At the tail of a banjo this part anchors five loop-end strings, pulling 320 N together, and holds them down behind the bridge, which they cross 38 mm from the pot's axis and 15.1 mm above the drum face. On the same datum it turns up to 4 degrees on a 3 mm rivet, 157.5 mm out and 4 mm up, through a hanger 19.4 mm wide, and passes over a hoop of 140.3 to 145.3 mm radius that stands 2.5 mm high. A 20 x 9 x 4 mm bar for the tilting screw is fixed across it, centred 163.7 mm out and 9 mm below the drum face, and a cover 25.2 mm wide inside turns on the same rivet. The cover reaches 6 mm further out than the rivet, and must stop against this part both when shut and when opened 90 degrees. Plan for 2,000 a year.

One piece of 2 mm sheet, laser cut, folded and chromed, gives a top plate and two cheeks. The cheeks stand 20 mm apart, which takes the bar exactly and leaves the hanger 0.3 mm each side. Over the hoop they are cut away to 4.2 mm above the drum face.

The loops hang on five lugs 2 mm wide. The strings then run over the plate and under a T-shaped nose 34 mm wide, 95 mm from the axis, which makes them climb to the bridge at 7 degrees, or about 12 with the nose lowered.

The weakest place is beside the window that lets the middle three strings under the nose; the outer two pass either side of the plate there. Two arms, each 5.5 mm wide, take 174 N × 12 mm / 7.3 mm³ = 285 MPa with the nose down. Soft sheet would yield, so I use S355. Each cheek rises in an ear around the rivet, leaving 3.1 mm of steel beside the hole.

The model, in CadQuery:

```python
"""Tailpiece."""

import cadquery as cq

HOOP_R = 145.3
HOOP_TOP = 2.5
TAIL_T, TAIL_BEND, TAIL_Z, TAIL_W, NOSE_Y, NOSE_L, NOSE_W, WINDOW_Y, CHEEK_Y, COMB_Y = 2, 1.6, 8.5, 24, 95, 34, 7, 107, 112, 150
TOOTH_W, TOOTH_PITCH, TOOTH_L = 2, 3.6, 5  # string lugs
HINGE = (157.5, 4)
LID_Y = (103.5, 163.5)
LID_PLAY = 0.1
LID_STOP = HINGE[1] - (LID_Y[1] - HINGE[0]) - LID_PLAY
CHEEK_LOW, CHEEK_FOOT, CHEEK_END = HOOP_TOP + 1.7, -14, 169
EAR_R = 4.7  # each cheek rises in an ear round the rivet, under the cover
CHEEK = [(CHEEK_Y, TAIL_Z - TAIL_BEND), (CHEEK_Y, CHEEK_LOW + 0.5, 1), (HOOP_R + 1.5, CHEEK_LOW, 2), (HOOP_R + 3, -4, 4), (159, CHEEK_FOOT, 3),
         (CHEEK_END, CHEEK_FOOT, 1), (CHEEK_END, LID_STOP), (HINGE[0] + EAR_R, LID_STOP, 1), (HINGE[0] + EAR_R, HINGE[1]), (HINGE[0], TAIL_Z - TAIL_BEND)]


def outline(*corners):
    """A polygon; a third number rounds that corner."""
    points = [c[:2] for c in corners]
    sketch = cq.Sketch().polygon(points + points[:1])
    for x, y, *radius in corners:
        if radius:
            sketch = sketch.vertices(cq.selectors.NearestToPointSelector((x, y, 0))).fillet(radius[0]).reset()
    return sketch


TAIL_FLAT = TAIL_W / 2 - TAIL_T - TAIL_BEND


def tail_plate():
    """The flat top: T-shaped nose, string window, and a comb of five lugs for the string loops."""
    nose = NOSE_Y + NOSE_W / 2
    top = cq.Workplane("XY", origin=(0, 0, TAIL_Z))
    half = outline((0, NOSE_Y), (11.5, NOSE_Y), (11.5, WINDOW_Y, 1), (TAIL_FLAT, CHEEK_Y - 1.5), (TAIL_FLAT, COMB_Y), (0, COMB_Y))
    window = (
        top.center(0, (nose + WINDOW_Y) / 2)
        .rect(12, WINDOW_Y - nose)
        .extrude(TAIL_T)
        .edges("|Z")
        .fillet(1.2)
    )
    comb = top.center(0, COMB_Y).rarray(TOOTH_PITCH, 1, 5, 1).slot2D(2 * TOOTH_L, TOOTH_W, 90).extrude(TAIL_T)
    return (
        top.placeSketch(half)
        .extrude(TAIL_T)
        .mirror("YZ", union=True)
        .union(top.center(0, NOSE_Y).slot2D(NOSE_L, NOSE_W).extrude(TAIL_T))
        .cut(window)
        .union(comb)
    )


def tail_cheek():
    sketch = outline(*CHEEK).push([HINGE]).circle(EAR_R).reset().clean()
    root = cq.selectors.NearestToPointSelector((HINGE[0] - EAR_R, TAIL_Z - TAIL_BEND, 0))
    sketch = sketch.vertices(root).fillet(1).reset()
    return sketch.push([HINGE]).circle(1.55, mode="s").reset()


cheek = cq.Workplane("YZ", origin=(TAIL_W / 2 - TAIL_T, 0, 0)).placeSketch(tail_cheek()).extrude(TAIL_T)
bend = (
    cq.Workplane("XY", origin=(TAIL_FLAT, 0, TAIL_Z - TAIL_BEND))
    .moveTo(TAIL_BEND + TAIL_T / 2, (CHEEK_Y + COMB_Y) / 2)
    .rect(TAIL_T, COMB_Y - CHEEK_Y)
    .revolve(90, (0, 0, 0), (0, -1, 0))
)
tail = cheek.union(bend).mirror("YZ", union=True).union(tail_plate())

result = tail
```
